- Carries two rubber-like buffers under a robot's upper arm, which end the shoulder's swing at 133° either way.
- Datum: the shoulder axis and the arm's underside, with x along the arm.
- Arm: two reamed 10 mm dowel holes, 17.5 mm deep for dowels that go in 16 mm, at x = 76 and 124; two M8 threads at x = 91 and 109.
- Buffers: 25 mm in diameter, 30 mm long, on M6 studs 8 mm long.
- At contact each must lie square to the side of a fixed block. The block is 32 mm wide and centred 69 mm from the axis, opposite the arm's straight position; the buffers' centres are 15 mm below the arm.
- A crash brings 22 kN along one buffer.
- The base's flange passes 30 mm below the arm.

The buffers' angle fixes the shape. For square contact at 133°, their seats lie at x = 80.7 and 19.1 mm either side, each facing 137° from the arm's direction. Two slanted faces therefore make a wedge, 11 mm wide at its tip and 62 mm at x = 92. From there the plan narrows to 24 mm.

The line of the 22 kN crosses the centreline at x = 101, almost midway between the dowels. They share it evenly, 11 kN each, or about 140 MPa of shear in 10 mm pins. The M8 screws clamp the lug and keep it from tipping.

At 28 mm high, the lug backs the whole 25 mm buffer and clears the flange by 2 mm. The screw heads are sunk 9 mm from below, so they don't use up that gap.

I mill it from 6061 flat bar. The dowel holes are reamed for a press fit, so the pins stay with the lug when it is taken off. The buffers' slanted threads are tapped in a jig.

CAD program (build123d, mm):

```python
"""Shoulder lug."""

import math
from build123d import *

SHOULDER_RANGE = 132
PITCH = {3: 0.5, 4: 0.7, 5: 0.8, 6: 1, 8: 1.25, 10: 1.5}
CLEAR = {3: 3.4, 4: 4.5, 5: 5.5, 6: 6.6, 8: 9, 10: 11}  # ISO 273
COUNTERBORE = {3: 6.5, 4: 7.5, 5: 9.5, 6: 11, 8: 14.5}
PIN_TIGHT = -0.01
PIN_FLOOR = 1.5
SHOULDER_STOP = dict(contact=SHOULDER_RANGE + 1, radius=69, block_w=32, pad=(25, 30), pad_z=15, lug_h=28, lug_x=(68, 92, 133), lug_end=24, pin=(10, 30), pin_out=16, pins=[(76, 0), (124, 0)], screws=[(91, 0), (109, 0)])
PAD_STUD = (6, 8)
PAD_THREAD = 10
LUG_SEAT = 19
LUG_R = 2
FLIP = Rot(180, 0, 0)


def polar(radius, angle, centre=(0, 0)):
    return centre[0] + radius * math.cos(math.radians(angle)), centre[1] + radius * math.sin(math.radians(angle))


def under(points, z):
    """Places on a face that looks down."""
    return [Pos(x, y, z) * FLIP for x, y in points]


class TappedHole(BasePartObject):
    """A blind thread at its major diameter, over a core hole that is three pitches deeper."""

    def __init__(self, size, depth):
        down = Plane((0, 0, 0), z_dir=(0, 0, -1))
        core = Solid.make_cylinder((size - PITCH[size]) / 2, depth + 3 * PITCH[size], down)
        super().__init__(Solid.make_cylinder(size / 2, depth, down).fuse(core), mode=Mode.SUBTRACT)


class PinHole(BasePartObject):
    """A reamed blind hole for a dowel that goes in so deep; the fit is what the hole has over its size."""

    def __init__(self, diameter, depth, fit=0):
        down = Plane((0, 0, 0), z_dir=(0, 0, -1))
        super().__init__(Solid.make_cylinder((diameter + fit) / 2, depth + PIN_FLOOR, down), mode=Mode.SUBTRACT)


def both_sides(points):
    return [*points, *((x, -y) for x, y in reversed(points))]


def pad_seats(stop):
    """The lug's two slanted faces, at their buffers' axes: at contact each is parallel to the block's side, one buffer's length from it."""
    bearing, away = 180 - stop["contact"], stop["block_w"] / 2 + stop["pad"][1]
    return [Plane((*polar(away, side * (bearing - 90), polar(stop["radius"], side * bearing)), -stop["pad_z"]), z_dir=(*polar(1, side * (bearing + 90)), 0)) for side in (-1, 1)]


def lug_plan(stop):
    (tip, widest, end), seat = stop["lug_x"], pad_seats(stop)[1]
    slope = -seat.z_dir.X / seat.z_dir.Y
    with BuildSketch() as plan:
        Polygon(*both_sides([(end, stop["lug_end"] / 2), *((x, seat.origin.Y + slope * (x - seat.origin.X)) for x in (widest, tip))]), align=None)
        fillet(plan.vertices(), LUG_R)
    return plan.sketch


def stop_lug(stop):
    diameter, length = stop["pin"]
    with BuildPart() as lug:
        extrude(lug_plan(stop), -stop["lug_h"])
        with Locations(stop["pins"]):
            PinHole(diameter, length - stop["pin_out"], PIN_TIGHT)
        with Locations(pad_seats(stop)):
            TappedHole(PAD_STUD[0], PAD_THREAD)
    return lug.part


with BuildPart() as lug:
    add(stop_lug(SHOULDER_STOP))
    with Locations(under(SHOULDER_STOP["screws"], -SHOULDER_STOP["lug_h"])):
        CounterBoreHole(CLEAR[8] / 2, COUNTERBORE[8] / 2, SHOULDER_STOP["lug_h"] - LUG_SEAT)

result = lug.part
```
